- A student turns this by 90°, with gloves on, to lock or free the lid of a drone's battery box.
- Datum: the lid's outer face, inward positive.
- Lid: a 6.2 mm bore through a boss that ends at 10.6 mm.
- Latch cam behind the boss: 2 mm thick; hole 6.2 mm across with two flats 5.0 mm apart, parallel to the cam's long side. An M3 × 6 screw with a washer 9 mm across and 0.8 mm thick holds it.
- Detent: a 3 mm ball in the lid's face, 7.5 mm straight below the axis and sprung with 12 to 22 N over 0.9 mm, must hold the part at both ends of its turn with about 0.14 N m. Seen from outside, the latch points left when shut and down when open.
- The cam has its own end stops.
- The user should see whether the latch is shut.
- Outdoors; 2,000 a year.

Head, shaft and thread share one axis, so the part is turned from 20 mm bar in 6061-T6, then milled. At 2,000 a year that avoids a mould and an insert for the cam's screw.

The head is a 3 mm disc with a wing 5 mm thick and 8 mm high across it, enough for a gloved finger and thumb. The wing runs parallel to the shaft's flats, and so to the cam: its direction shows where the latch lies.

The shaft is 6 mm. Its shoulder stands 10.8 mm below the head, 0.2 mm more than the boss, so the knob turns freely. Beyond it, flats 4.8 mm apart carry the cam. They are 1.9 mm long against the cam's 2 mm, so the washer clamps the cam on the shoulder and not on the shaft's end. The shoulder bears the cam on only 2.25 mm², so the screw is set with thread lock and 0.25 N m: about 420 N, or 185 MPa against the alloy's yield of 276. The usual 1 N m would crush the shoulder.

Two dimples, 2.2 mm across and 90° apart, lie 7.5 mm out under the disc for the ball.

The part in FreeCAD (millimetres):

```python
"""Lid knob. z = 0 is the disc's underside, 0.2 mm outside the lid's outer face; z points outward, so the shaft runs down -z."""

import FreeCAD as App
import Part
from FreeCAD import Vector

M3 = 3
M3_TAP_DRILL = 2.5
PILLAR_W = 8
PILLAR_TAP_L = 7.5
PILLAR_DRILL_L = 9.5
LID_T = 2.5
LID_GAP = 0.1
KNOB_D = 20
KNOB_H = 11
KNOB_DISC = 3
KNOB_WING = 5
KNOB_SHAFT = 6
KNOB_FLATS = 4.8
KNOB_PLAY = 0.2
CAM_T = 2
PLUNGER_R = 7.5
DIMPLE_D = 2.2
DIMPLE_L = 1.2
LID_BOSS_L = LID_T + LID_GAP + PILLAR_W
KNOB_SHOULDER = -KNOB_PLAY - LID_BOSS_L
KNOB_END = KNOB_SHOULDER - CAM_T + 0.1


def turned(profile):
    """A profile of (radius, height) revolved about the z axis."""
    points = [Vector(r, 0, z) for r, z in profile]
    section = Part.Face(Part.makePolygon(points + points[:1]))
    return section.revolve(Vector(0, 0, 0), Vector(0, 0, 1), 360)


DIMPLES = [(-PLUNGER_R, 0), (0, PLUNGER_R)]

end, r, tip = KNOB_END, KNOB_D / 2, M3_TAP_DRILL / 2
knob = turned([(M3 / 2, end), (KNOB_SHAFT / 2, end), (KNOB_SHAFT / 2, 0), (r - 0.5, 0), (r, 0.5), (r, KNOB_H - 1), (r - 1, KNOB_H), (0, KNOB_H),
               (0, end + PILLAR_DRILL_L + 0.6 * tip), (tip, end + PILLAR_DRILL_L), (tip, end + PILLAR_TAP_L), (M3 / 2, end + PILLAR_TAP_L)])

flat = Part.makeBox(KNOB_SHAFT, 2 * KNOB_SHAFT, KNOB_SHOULDER - end, Vector(KNOB_FLATS / 2, -KNOB_SHAFT, end))
wing = Part.makeBox(KNOB_D, 2 * KNOB_D, KNOB_H - KNOB_DISC, Vector(KNOB_WING / 2, -KNOB_D, KNOB_DISC))
for side in (flat, wing):
    knob = knob.cut(side)
    knob = knob.cut(side.mirror(Vector(0, 0, 0), Vector(1, 0, 0)))

for x, y in DIMPLES:
    knob = knob.cut(Part.makeCylinder(DIMPLE_D / 2, DIMPLE_L, Vector(x, y, 0)))

result = knob.removeSplitter()
Part.show(result)
```
